This is the squeezed handle of a tube bender; it drives a toothed bar through a sprung plunger. Datum: its pivot, a 5.15 to 5.35 mm coiled pin; x runs back, z up, lever closed.

- Sits between walls 20.3 mm apart at the pin.
- Plunger: 9.94 mm diameter, 27 mm long, upright through the pin's axis. It pushes the bar 13.4 mm above the pin with 3 kN and can sink until its foot is 15.8 mm below the pin. The bar's underside is at z = 12.5.
- Plunger spring: 5.5 mm outside, from z = -6.6 down to z = -20.
- Hand: 300 N at x = 150.
- Return spring: 1 mm wire hook at (-12.5, -21), pulling forward.
- Release: a pawl finger has a 45 degree face from (9.5, -5.8) to (18, 2.7), and its pawl turns about (33.5, 2). Touch it at 21 degrees open; turn it at least 4 degrees by 36 degrees open.
- A 1.6 mm wire loop holds the lever shut at (171, -23.7).
- 4,000 a year, outdoor use.

The plunger's 3 kN decides the head. I carry the bore up to 11.5 mm above the pin, so that at the stroke's end only 1.9 mm of plunger stands out unsupported. The head is 18.5 mm wide, which leaves 4.25 mm beside the 10 mm bore. The pin bears on the 8.5 mm outside the bore: 3,000/(5 x 8.5) is 70 MPa.

The bore narrows to 6 mm for the spring and ends 20 mm below the pin. Behind the head I mill a cam of 14 mm radius, centred 7 mm above the pin. It meets the finger at 21 degrees and pushes it 1.7 mm by 36 degrees.

The lever is die cast in A380 on its side, painted, then reamed, milled and drilled: the plunger has only 0.06 mm of play in its bore, and paint there would jam it. Pockets from both sides keep root and cam from being thick lumps, and a trough hollows the arm. The tail flares to 21 mm and has a notch for the wire loop.

The model, in FreeCAD:

```python
"""Lever."""

import math
import FreeCAD as App
import Part
from FreeCAD import Vector

CORE_DRAFT = 2
PIN_HOLE = 5.4
LEVER_PIN = Vector(125, 0, 0.5)
KEEPER_PIN = Vector(296, 0, 11)
HEAD_R, HEAD_W, HEAD_DROP, HEAD_TOP = 9, 18.5, 27, 11.5  # the head backs the plunger up to just under the teeth
HEAD = [(-HEAD_R, -HEAD_DROP, 3), (16, -HEAD_DROP, 3), (14, -11, 1), (HEAD_R, -10, 2.5), (HEAD_R, -4.1, 1), (14.2, 0.7, 13), (14.2, 7, 1), (6, HEAD_TOP, 8), (-HEAD_R, HEAD_TOP, HEAD_R)]  # with stock on the cam
CAM, CAM_R, CAM_FROM, CAM_TO, CAM_MILL = (-0.4, 7), 14, -41, 20, 6  # the release cam is an eccentric arc, milled square across
EYE, EYE_R, EYE_T, EYE_HOLE = (-12.5, -21), 4, 4, 3
BORE_D, BORE_DEPTH, SPRING_SEAT, SPRING_SEAT_D = 10, 16, 20, 6
ARM = [  # x, top, bottom, width
    (7, -10.5, -26.5, 18), (22, -10.3, -26.5, 18), (38, -10.3, -25.8, 18), (55, -9.7, -23.8, 18), (72, -8, -21, 18), (90, -6.5, -19.2, 17.5),
    (108, -6.5, -20, 18), (125, -7, -19, 18), (143, -9, -20, 17.5), (158, -11.2, -22, 17), (173, -14, -24.3, 21), (190, -17.5, -23.5, 20)]
ARM_L, ARM_TIP_W, ARM_R, ARM_FLOOR, TROUGH_W, TROUGH_LEAN = 185, 22, 3, 6, 4, 18
ROOT_POCKET, ROOT_WEB = (16, -18.5, 16, 7), 5  # x, z, length, height
CAM_CORE, CAM_CORE_D, CAM_WEB = (9, 4.5), 3, 11
WIRE = 1.6
KEEPER_DROP = 34

X, Y, Z = Vector(1, 0, 0), Vector(0, 1, 0), Vector(0, 0, 1)


def tan(degrees):
    return math.tan(math.radians(degrees))


def outline(corners, origin, u, v, inset=0):
    """A closed wire through corners (u, v) or (u, v, radius).

    An inset moves the sides of a counterclockwise outline inwards.
    """
    points = [Vector(*c[:2]) for c in corners]
    bends = []
    for i, (corner, point) in enumerate(zip(corners, points)):
        radius = corner[2] if len(corner) > 2 else 0
        back = (points[i - 1] - point).normalize()
        ahead = (points[(i + 1) % len(points)] - point).normalize()
        half = back.getAngle(ahead) / 2
        inward = (back + ahead).normalize()
        if inset:
            shift = math.copysign(1, ahead.cross(back).z) * inset
            point = point + inward * (shift / math.sin(half))
            radius -= shift
        reach = radius / math.tan(half)
        start = point + back * reach
        middle = point + inward * (radius / math.sin(half) - radius)
        end = point + ahead * reach
        bends.append([origin + u * p.x + v * p.y for p in (start, middle, end)])
    edges = []
    for i, (start, middle, end) in enumerate(bends):
        if (end - start).Length > 1e-6:
            edges.append(Part.Arc(start, middle, end).toShape())
        edges.append(Part.LineSegment(end, bends[(i + 1) % len(bends)][0]).toShape())
    return Part.Wire(edges)


def cross_hole(at, d):
    return Part.makeCylinder(d / 2, 60, at - Y * 30, Y)


def lever_trough():
    """The hollow along the arm's back; it runs out at both ends."""
    rows = [(x, bottom + ARM_FLOOR) for x, _, bottom, _ in ARM[2:-2]]
    wide = TROUGH_W / 2 + 40 * tan(TROUGH_LEAN)
    sections = []
    for x, floor in [(ARM[1][0], ARM[1][1] + 0.5), *rows, (ARM[-2][0], ARM[-2][1] + 0.5)]:
        corners = [(-TROUGH_W / 2, floor, 2), (TROUGH_W / 2, floor, 2), (wide, floor + 40), (-wide, floor + 40)]
        sections.append(outline(corners, Vector(x, 0, 0), Y, Z))
    return Part.makeLoft(sections, True, False, False, 8)


def lever_arm():
    sections = []
    for x, top, bottom, width in ARM:
        half, fall = width / 2, width / 2 * tan(3)
        corners = [(0, bottom), (half, bottom + fall, ARM_R), (half, top - fall, 1.5), (0, top), (-half, top - fall, 1.5), (-half, bottom + fall, ARM_R)]
        sections.append(outline(corners, Vector(x, 0, 0), Y, Z))
    r = ARM_TIP_W / 2
    tip_arc = Part.Arc(Vector(ARM_L - r, -r, 0), Vector(ARM_L, 0, 0), Vector(ARM_L - r, r, 0)).toShape()
    tip_sides = Part.makePolygon([Vector(ARM_L - r, r, 0), Vector(0, r, 0), Vector(0, -r, 0), Vector(ARM_L - r, -r, 0)])
    tip = Part.Face(Part.Wire([tip_arc] + tip_sides.Edges)).extrude(Vector(0, 0, -40))
    return Part.makeLoft(sections, True, False, False, 8).common(tip)


def lever_pockets():
    """Root and cam are cored from both sides."""
    x, z, length, height = ROOT_POCKET
    corners = [(-length / 2, -height / 2, 2.5), (length / 2, -height / 2, 2.5), (length / 2, height / 2, 2.5), (-length / 2, height / 2, 2.5)]
    root = Part.makeLoft([
        outline(corners, Vector(x, -ROOT_WEB / 2, z), X, Z),
        outline(corners, Vector(x, -ROOT_WEB / 2 - HEAD_W, z), X, Z, -HEAD_W * tan(4)),
    ], True, True)
    floor = max(root.Faces, key=lambda face: face.CenterOfMass.y)
    root = root.makeFillet(1, floor.Edges)
    core_origin = Vector(CAM_CORE[0], -CAM_WEB / 2, CAM_CORE[1])
    core = Part.Face(outline(
        [(0, 0), (CAM_CORE_D / 2, 0, 1), (CAM_CORE_D / 2 + HEAD_W * tan(4), HEAD_W), (0, HEAD_W)],
        core_origin, X, -Y,
    )).revolve(core_origin, -Y, 360)
    return root, core, root.mirror(Vector(0, 0, 0), Y), core.mirror(Vector(0, 0, 0), Y)


def eye_section(y):
    x, z = EYE
    r = EYE_R - abs(y) * tan(3)
    arc = Part.Arc(Vector(x, y, z + r), Vector(x - r, y, z), Vector(x, y, z - r)).toShape()
    sides = Part.makePolygon([Vector(x, y, z - r), Vector(0, y, z - r), Vector(0, y, z + r), Vector(x, y, z + r)])
    return Part.Wire([arc] + sides.Edges)


def lever_casting():
    """The lever without its pin hole, plunger bore and cam."""
    head = Part.makeLoft(
        [outline(HEAD, Vector(0, y, 0), X, Z, abs(y) * tan(CORE_DRAFT)) for y in (-HEAD_W / 2, 0, HEAD_W / 2)],
        True, True)
    eye = Part.makeLoft([eye_section(y) for y in (-EYE_T / 2, 0, EYE_T / 2)], True, True)
    casting = head.fuse(eye).fuse(lever_arm())
    for pocket in lever_pockets():
        casting = casting.cut(pocket)
    keeper = KEEPER_PIN - LEVER_PIN - Vector(0, 0, KEEPER_DROP + 0.2)
    return (
        casting
        .cut(lever_trough())
        .cut(cross_hole(Vector(EYE[0], 0, EYE[1]), EYE_HOLE))
        .cut(cross_hole(keeper, WIRE + 0.45))  # notch for the keeper
    )


def on_cam(radius, degrees, beyond=0):
    """A point on the cam's arc, or beyond it along the tangent."""
    angle = math.radians(degrees)
    return Vector(
        CAM[0] + radius * math.cos(angle) - beyond * math.sin(angle),
        -HEAD_W,
        CAM[1] + radius * math.sin(angle) + beyond * math.cos(angle),
    )


# the plunger's bore, with the drill's point
bore = Part.Face(Part.makePolygon([
    Vector(0, 0, HEAD_TOP),
    Vector(BORE_D / 2, 0, HEAD_TOP),
    Vector(BORE_D / 2, 0, -BORE_DEPTH),
    Vector(0, 0, -BORE_DEPTH - BORE_D / 2 / tan(59)),
    Vector(0, 0, HEAD_TOP),
])).revolve(Vector(0, 0, 0), Z, 360)
seat_height = SPRING_SEAT - BORE_DEPTH
spring_seat = Part.makeCone(
    SPRING_SEAT_D / 2, SPRING_SEAT_D / 2 + seat_height * tan(3), seat_height, Vector(0, 0, -SPRING_SEAT))
cam_middle = (CAM_FROM + CAM_TO) / 2
mill_r = CAM_MILL / 2
cam = Part.Face(Part.Wire([
    Part.Arc(on_cam(CAM_R, CAM_FROM), on_cam(CAM_R, cam_middle), on_cam(CAM_R, CAM_TO)).toShape(),
    Part.Arc(on_cam(CAM_R, CAM_TO), on_cam(CAM_R + mill_r, CAM_TO, mill_r), on_cam(CAM_R + CAM_MILL, CAM_TO)).toShape(),
    Part.Arc(on_cam(CAM_R + CAM_MILL, CAM_TO), on_cam(CAM_R + CAM_MILL, cam_middle), on_cam(CAM_R + CAM_MILL, CAM_FROM)).toShape(),
    Part.Arc(on_cam(CAM_R + CAM_MILL, CAM_FROM), on_cam(CAM_R + mill_r, CAM_FROM, -mill_r), on_cam(CAM_R, CAM_FROM)).toShape(),
])).extrude(Vector(0, 2 * HEAD_W, 0))

result = (
    lever_casting()
    .cut(cross_hole(Vector(0, 0, 0), PIN_HOLE))
    .cut(bore)
    .cut(spring_seat)
    .cut(cam)
    .removeSplitter()
)
Part.show(result)
```
